The deck carries the power supply, vacuum pump and vent valve inside a therapy trolley, 200 a year. Positions are from its centre, x across and y to the back.

- Frame: it slides in from behind between uprights 190 mm apart. It rests on two cross rails at y ±75 and is screwed to M4 threads at x ±75 on each.
- Supply: 97 × 129 mm, centred at (−42, 0), with M3 threads 77 × 105 mm apart. Screws may enter it by 2 mm at most. The shortest we stock is M3 × 5, with a 0.5 mm washer.
- Pump: four M4 studs, 54 × 70 mm apart, about (52, −20).
- Valve: two M3 threads 30 mm apart along x, about (44, 54).
- Load: 0.73 kg in all.
- Mains wires end at the supply, so a loose strand must not make the deck live.

A strand that falls on an insulating sheet does no harm, which rules out bare metal. Phenolic laminate is stiff enough: 7 N in the middle of the 150 mm span gives about 1 MPa in a 3 mm sheet.

The supply's screws also point to 3 mm. An M3 × 5 under its washer then enters the case by 1.5 mm, inside the 2 mm limit. A 2 mm sheet would let it in by 2.5 mm.

The sheet is 186 mm wide, so it slides between the uprights with 2 mm on each side. At 200 mm long, it keeps the frame screws 25 mm from the ends.

It is routed flat, with plain clearance holes: 3.4 mm for M3, 4.5 mm for the pump's studs, and 5 mm for the frame screws to absorb the welded frame's scatter.

The part in FreeCAD (millimetres):

```python
"""Lower deck."""

import math
import FreeCAD as App
import Part
from FreeCAD import Vector

CLEAR = {3: 3.4, 4: 4.5, 5: 5.5, 6: 6.6}  # clearance holes
POST_Y = 75
DECK_SCREW_X = 75
DECK = (186, 200, 3)
DECK_CORNER = 8
DECK_HOLE = 5
SUPPLY_AT = (-42, 0)
SUPPLY_HOLES = (105, 77)
PUMP_AT = (52, -20)
PUMP_FEET = (54, 70)
VALVE_AT, VALVE_SCREW_PITCH = (44, 54), 30


def sin(degrees):
    return math.sin(math.radians(degrees))


def cos(degrees):
    return math.cos(math.radians(degrees))


def grid(across, along):
    """The four corners of a hole pattern."""
    return [(i * across / 2, j * along / 2) for i in (-1, 1) for j in (-1, 1)]


def circle(radius, angles):
    return [(radius * cos(a), radius * sin(a)) for a in angles]


def about(centre, points):
    return [(centre[0] + x, centre[1] + y) for x, y in points]


DECK_SCREWS = grid(2 * DECK_SCREW_X, 2 * POST_Y)
SUPPLY_SCREWS = about(SUPPLY_AT, grid(*SUPPLY_HOLES[::-1]))
PUMP_SCREWS = about(PUMP_AT, grid(*PUMP_FEET))
VALVE_SCREWS = about(VALVE_AT, circle(VALVE_SCREW_PITCH / 2, (0, 180)))
LOWER_DECK_HOLES = {CLEAR[3]: SUPPLY_SCREWS + VALVE_SCREWS, CLEAR[4]: PUMP_SCREWS, DECK_HOLE: DECK_SCREWS}
size = DECK
corner = DECK_CORNER
holes = LOWER_DECK_HOLES

sheet = Part.makeBox(size[0], size[1], size[2], Vector(-size[0] / 2, -size[1] / 2, 0))
upright = [e for e in sheet.Edges if abs(e.CenterOfMass.z - size[2] / 2) < 0.01]
sheet = sheet.makeFillet(corner, upright)
for diameter, places in holes.items():
    for x, y in places:
        sheet = sheet.cut(Part.makeCylinder(diameter / 2, size[2] + 2, Vector(x, y, -1)))

result = sheet
Part.show(result)
```
